A steel connector panel closes the rear of the robot's cast base. Keep workshop dust and oil mist out of the joint between them.

Datum: middle of the panel's width, at the level of the casting's underside.
- The casting has a milled face round an opening 216 mm wide and 193 mm high, with 12 mm corners, centred 114.5 mm up. The face runs from 0 to 229 mm up.
- The panel runs from 2 to 229 mm up. Its sides are bent away from the casting, so its flat face ends 115.9 mm either side of the middle.
- Six M5 screws at 0 and ±102 mm across, 10 and 219 mm up. Each carries a loose washer between the two faces, 10 mm across and 1 mm thick, which sets the gap.

The panel comes off for service and goes back on the same seal. 400 a year.

The washers fix the gap at 1 mm, so the seal has to be soft and thicker than that. I choose closed-cell foam, 1.5 mm thick: the joint squeezes it by a third, and the washers take the screws' force. A firm rubber sheet would push the panel out between its screws.

The gasket is a plain flat frame, cut on a steel-rule die. It is 230 × 225 mm outside, which keeps it on the panel's flat face, 0.9 mm short of the bends. The window matches the casting's opening, so no foam hangs into it. That gives a band 7 mm wide at the sides and 16 mm at top and bottom.

All six screws pass through the wide bands. Their holes are 10 mm, to hold the washers in place during assembly, with 3 mm of foam left above and below each.

The model, in build123d:

```python
"""Plate gasket."""

from types import SimpleNamespace as Sizes
from build123d import *

WASHERS = {5: (5.3, 10, 1), 6: (6.4, 12, 1.6), 8: (8.4, 16, 1.6), 12: (13, 24, 2.5)}
GASKET = 1.5
BOX = Sizes(back=-258, front=-141, nose=-117, ledge=-102, half=122, neck=86, top=229, wall=8, frame=18, edge=9, ledge_edge=5)
PLATE = Sizes(thick=3.04, bend=3.04, flange=24, low=2, screws=[(y, z) for y in (-102, 0, 102) for z in (10, 219)])


def outline(points, plane=Plane.XY):
    """A face through points in which a third number is that corner's radius."""
    face = Face(Wire.make_polygon([p[:2] for p in points]))
    for x, y, *radius in points:
        if radius:
            face = face.fillet_2d(radius[0], [face.vertices().sort_by_distance((x, y, 0))[0]])
    return plane * face


def oblong(x, y, radius, at=(0, 0), z=0):
    return outline([(at[0] + i * x / 2, at[1] + j * y / 2, radius) for i, j in ((-1, -1), (1, -1), (1, 1), (-1, 1))], Plane.XY.offset(z))


def plate_gasket_faces():
    return oblong(2 * BOX.half - 14, BOX.top - 4, 6, (0, BOX.top / 2)), oblong(2 * (BOX.half - BOX.frame + 4), BOX.top - 2 * BOX.frame, 12, (0, BOX.top / 2))


outer, window = plate_gasket_faces()
with BuildPart() as gasket:
    with BuildSketch():
        add(outer)
        add(window, mode=Mode.SUBTRACT)
        with Locations(*PLATE.screws):
            Circle(WASHERS[5][1] / 2, mode=Mode.SUBTRACT)
    extrude(amount=GASKET)

result = gasket.part
```
